Fill the frame of a small cupboard door in a colonial-style bedside cabinet. The piece should look like solid, traditional joinery.

Datum: the door's middle (x), its lower edge (z).

- The frame's opening is 216 mm wide. It runs from z 64 to z 328 at the sides and rises in an arch to z 357 between x -104 and 104.
- A groove 6 mm wide and 10 mm deep runs round the whole opening. It is all that holds the piece.
- Foam blocks in the side grooves press on its edges and centre it.
- The frame's face is 10 mm in front of the groove; stay behind it.
- The room is dry in winter and damp in summer. The piece may neither split, nor push the frame apart, nor show a bare strip at its edges.
- 1,200 a year.

Solid wood this wide moves, so it has to float. I use an edge-glued beech blank with the grain upright, 232 mm wide in 236 mm of groove. At 1.7% of movement in a year it changes by 3.9 mm, and the 2 mm of room on each side covers that. It gets no glue, and it is stained before the frame closes round it, so shrinking uncovers no pale wood.

Along the grain it hardly moves. It stands on the lower groove's floor and has 2 mm above it, for an overall height of 311 mm.

The edge is 5.8 mm thick, loose enough to slide in the 6 mm groove without rattling much. The field is raised 5 mm on the router and starts 34 mm inside the opening, following the arch. It stays about 5 mm behind the frame's face. Its front edge is rounded to 4 mm.

The model, in CadQuery:

```python
"""Door panel."""

import cadquery as cq

FIT = 0.2
FRONT_W = 344
DOOR_H = 407
STILE = 64
SIGHT_X, SHOULDER_Z, ARCH_X, ARCH_RISE = FRONT_W / 2 - STILE, 328, 104, 29
GROOVE_W = 6
GROOVE_DEPTH = 10
PANEL_ROOM = 2
FIELD_MARGIN, FIELD_H, FIELD_R = 34, 5, 4


def opening(grow):
    """The arched opening of the door frame, larger by grow all round."""
    return (
        cq.Workplane("XZ")
        .moveTo(-SIGHT_X, SHOULDER_Z)
        .lineTo(-SIGHT_X, STILE)
        .lineTo(SIGHT_X, STILE)
        .lineTo(SIGHT_X, SHOULDER_Z)
        .lineTo(ARCH_X, SHOULDER_Z)
        .tangentArcPoint((ARCH_X / 2, SHOULDER_Z + ARCH_RISE / 2), relative=False)
        .threePointArc((0, SHOULDER_Z + ARCH_RISE), (-ARCH_X / 2, SHOULDER_Z + ARCH_RISE / 2))
        .tangentArcPoint((-ARCH_X, SHOULDER_Z), relative=False)
        .close()
        .offset2D(grow, "intersection")
    )


def panel_board():  # stands on the groove's floor, with room above and at the sides
    thickness = GROOVE_W - FIT
    width = 2 * (SIGHT_X + GROOVE_DEPTH - PANEL_ROOM)
    return (
        opening(GROOVE_DEPTH - PANEL_ROOM / 2)
        .extrude(-thickness)
        .translate((0, 0, -PANEL_ROOM / 2))
        .intersect(cq.Workplane("XY").box(width, thickness, DOOR_H, centered=(True, False, False)))
    )


panel = (
    panel_board()
    .union(opening(-FIELD_MARGIN).extrude(FIELD_H))
    .faces("<Y")
    .edges()
    .fillet(FIELD_R)
)

result = panel
```
